The aluminium pistons of our pneumatic actuator must not touch their aluminium bore. Design the guide ring that keeps them apart; there are two pistons in each actuator, so 1,000 a year.

The bore is Ø125 mm and the piston Ø124.4. The ring lies in a groove with a root of Ø121.9 and a width of 8.2, and has to be fitted by hand over the piston's solid edge. The air seal is a separate O-ring.

The piston moves 56.5 mm at about 24 mm/s. Its rack pulls off centre, so at 8 bar the ring is pressed sideways with about 8,850 × (24 + 29.5 × tan 25°) / 112 = 3.0 kN: tooth force, its levers, and the distance to the rack's own guide. The bore is greased and the air brings oil mist, but it can also be wet and warm.

A ring that slides on aluminium should be softer than the bore and carry some load. PA6 does both: 3,000 N over 125 × 7.9 mm is 3 MPa. The ring is turned from tube, which needs no mould.

It measures Ø121.9 inside and Ø124.9 outside, so the wall is 1.5. It stands 0.25 proud of the piston all round and has 0.05 of play on each side in the bore. Even when pushed hard over, the piston's metal stays 0.25 from the cylinder. The height of 7.9 leaves 0.3 in the groove.

The ring is slit, so that it can be sprung over the piston's edge. The slit's width follows from the material's weak point: nylon swells in wet, warm air, by up to 3%. Round a mean diameter of 123.4 that is 0.03 × π × 123.4 = 11.6 mm. I leave a gap of 12. With a narrow slit the ends would meet, and the ring would jam in the bore.

The height swells too, and sets the 7.9. A ring 8 high would grow by 0.24, which is 0.04 more than the groove has room for, and get pinched. At 7.9 it swells to 8.14 and stays free.

The part in build123d (millimetres):

```python
"""Piston band."""

from build123d import *

BORE = 125
BAND_T = 1.5
PISTON_SLIT = 12
GUIDE_PLAY = 0.1
PISTON_BAND = (BORE - GUIDE_PLAY - 2 * BAND_T, BORE - GUIDE_PLAY, 7.9)  # bore, outside, height; it swells to 8.14 in a groove of 8.2
UP = (Align.CENTER, Align.CENTER, Align.MIN)
CUT = Mode.SUBTRACT


def disc(d, z0, z1, mode=Mode.ADD):
    """A round boss, or with CUT a hole, between two heights."""
    with Locations((0, 0, min(z0, z1))):
        Cylinder(d / 2, abs(z1 - z0), align=UP, mode=mode)


def slab(length, width, z0, z1, mode=Mode.ADD):
    with Locations((0, 0, min(z0, z1))):
        Box(length, width, abs(z1 - z0), align=UP, mode=mode)


def plain_ring(inner, outer, height):
    with BuildPart() as ring:
        disc(outer, 0, height)
        disc(inner, 0, height, CUT)
    return ring.part


def split_ring(inner, outer, height, gap):
    with BuildPart() as ring:
        add(plain_ring(inner, outer, height))
        with Locations((outer / 2, 0)):
            slab(outer / 2, gap, 0, height, CUT)
    return ring.part


result = split_ring(*PISTON_BAND, PISTON_SLIT)
```
